- Cools a 10 W vision computer inside a drone's nose.
- Datum: centre of the computer's flat top, which is 64 wide (x) and 40 long (y).
- Four 2.9 mm screws at (±27, ±16) pass down through the sink and the computer into the shelf below.
- A fan blows along y, up to 11 m³/h with nothing in its way.
- An air hood stands over the sink and is held by the same screws. Its tunnel is 44.4 wide inside, with the roof 25 above the computer at its lowest point. Its feet lie on the sink, outside the tunnel.
- The air may carry some moisture; the surroundings reach summer heat.
- One per aircraft, 40 a year.

Air comes from one direction, so straight fins along y suit it, and a finned section sawn to length gives them without any machining of fins. It is 6063-T6, cut to the computer's 40 mm, with four drilled holes.

Nine fins of 1.5 mm at 5.25 mm pitch span 43.5 mm and just fill the 44.4 mm tunnel, so little air slips past at the sides. The total height of 24 mm leaves 1 mm under the lowest point of the hood's roof. The gaps are 3.75 mm wide.

The fins offer 9 x 2 x 21 x 40 = 15,100 mm². At a cautious 30 W/m²K, 10 W lift them about 22 K over the air; that is to be measured.

The base is 3 mm thick and 62 mm wide. It runs out past the fins on both sides, which leaves flat ground for the hood's feet and the 3.3 mm screw holes.

CAD program (build123d, mm):

```python
"""Heat sink."""

from build123d import *

CLEAR = {2.2: 2.6, 2.5: 2.9, 2.9: 3.3, 3: 3.4, 4: 4.5, 5: 5.5}
SIDES = (1, -1)
VISION_Y = -66
VISION_SCREWS = [(s * 27, VISION_Y + t * 16) for s in SIDES for t in SIDES]
SINK_W, SINK_L, SINK_BASE, SINK_H, SINK_FIN, SINK_FINS, SINK_PITCH = 62, 40, 3, 24, 1.5, 9, 5.25
CUT = Mode.SUBTRACT


def boss(a, b, d, end_d=None, mode=Mode.ADD):
    axis = Vector(b) - Vector(a)
    plane = Plane(a, z_dir=axis)
    add(Solid.make_cone(d / 2, end_d / 2, axis.length, plane) if end_d else Solid.make_cylinder(d / 2, axis.length, plane), mode=mode)


def bore(a, b, d, end_d=None):
    boss(a, b, d, end_d, CUT)


def hole(z0, z1, d, end_d=None):
    bore((0, 0, z0), (0, 0, z1), d, end_d)


with BuildPart() as sink:
    with BuildSketch(Plane.XZ):
        Rectangle(SINK_W, SINK_BASE, align=(Align.CENTER, Align.MIN))
        with GridLocations(SINK_PITCH, 0, SINK_FINS, 1):
            Rectangle(SINK_FIN, SINK_H, align=(Align.CENTER, Align.MIN))
    extrude(amount=SINK_L / 2, both=True)
    with Locations(*[(x, y - VISION_Y) for x, y in VISION_SCREWS]):
        hole(0, SINK_BASE, CLEAR[2.9])

result = sink.part
```
